Inside the little finger of a prosthetic hand, a link makes the middle joint bend along with the knuckle. I need that link, 300 a year.

Origin on the link's own fixed axle (3 mm), X along the open finger, Z to its back, in mm. The far end drives a 2 mm pin at (31.1, 7.3). In between, it has to pass under the knuckle axle, 3 mm thick at (2.7, 4.1), and over the middle joint's pin, 3 mm at (34.7, 3.1), while the finger folds by 90 degrees. A return spring of 6.4 mm diameter lies above it, from (8.7, 6.5) to (26.3, 6.7), where its 0.7 mm wire loop hooks into the link. The slot in the finger is 2 mm wide. Expect 36 N along the line between the pins, either way, and some water.

A straight bar between the two pins would run through the spring, so the link is cranked in its own plane. That makes it a flat profile, laser-cut from hard 301 strip without a bend. At 1.5 mm it has 0.25 mm of play on each side in the slot. The pivot holes are reamed 0.05 mm over their pins.

From the axle a 3.6 mm wide strip runs low, under the knuckle axle and the spring, to a knee at (23.2, 1.2). It then climbs steeply to Z 6.7 and goes on to the far pin, above the joint's pin. The 1.5 mm hole for the spring's loop lies just past the climb. Each hole keeps a rim of about 1.2 mm.

The knee lies 4.1 mm off the line of force, so 36 N bends it with 148 N mm. With a section modulus of 1.5 × 3.6² / 6 = 3.24 mm³ that is 46 MPa, little for hard spring steel.

The model, in CadQuery:

```python
"""Short link, drawn lying flat: the brief's Z is Y here, and the thickness runs up Z from 0."""

from math import atan2, cos, degrees, dist, radians, sin
import cadquery as cq

PIN_D, SMALL_PIN_D = 3, 2  # ISO 8734 and ISO 2338 dowel pins
FREE = 0.05
JOINT_Z = -1
AXLE_ARM, AXLE_ANGLE = 4.9, -123  # the link's axle in the body
CRANK_ARM, CRANK_ANGLE = 5.5, 131  # the link's pin in the tip segment, with the digit open
LINK_T = 1.5
LINK_W = 3.6
LINK_RIM = 1.2
HOOK_HOLE_D = 1.5
LINK_KNEE, LINK_ELBOW, LINK_HOOK, HOOK_ROOM = (24.5, -2.9), (26.3, 2.6), (27.6, 2.6), 8.4


def polar(radius, angle, about=(0, 0)):
    return about[0] + radius * cos(radians(angle)), about[1] + radius * sin(radians(angle))


AXLE = polar(AXLE_ARM, AXLE_ANGLE)


def crank_pin(length):
    return polar(CRANK_ARM, CRANK_ANGLE, (length, JOINT_Z))


def set_back(point, length):
    """In a short segment the link's knee, elbow and hook stand further back, clear of the middle joint's pin."""
    return point[0] - max(0, LINK_HOOK[0] + HOOK_ROOM - length), point[1]


def link_holes(length):
    """Axle, hook and crank holes, measured from the axle."""
    return [((x - AXLE[0], z - AXLE[1]), d) for (x, z), d in ((AXLE, PIN_D + FREE), (set_back(LINK_HOOK, length), HOOK_HOLE_D), (crank_pin(length), SMALL_PIN_D + FREE))]


length = 32  # knuckle to middle joint

line = [(x - AXLE[0], z - AXLE[1]) for x, z in (AXLE, set_back(LINK_KNEE, length), set_back(LINK_ELBOW, length), crank_pin(length))]
strip = cq.Workplane("XY")
for a, b in zip(line, line[1:]):
    middle = ((a[0] + b[0]) / 2, (a[1] + b[1]) / 2)
    angle = degrees(atan2(b[1] - a[1], b[0] - a[0]))
    strip = strip.union(cq.Workplane("XY").center(*middle).slot2D(dist(a, b) + LINK_W, LINK_W, angle).extrude(LINK_T))
for at, diameter in link_holes(length):
    strip = strip.union(cq.Workplane("XY").center(*at).circle(round(diameter / 2 + LINK_RIM, 1)).extrude(LINK_T))
for at, diameter in link_holes(length):
    strip = strip.cut(cq.Workplane("XY").center(*at).circle(diameter / 2).extrude(LINK_T))

result = strip
```
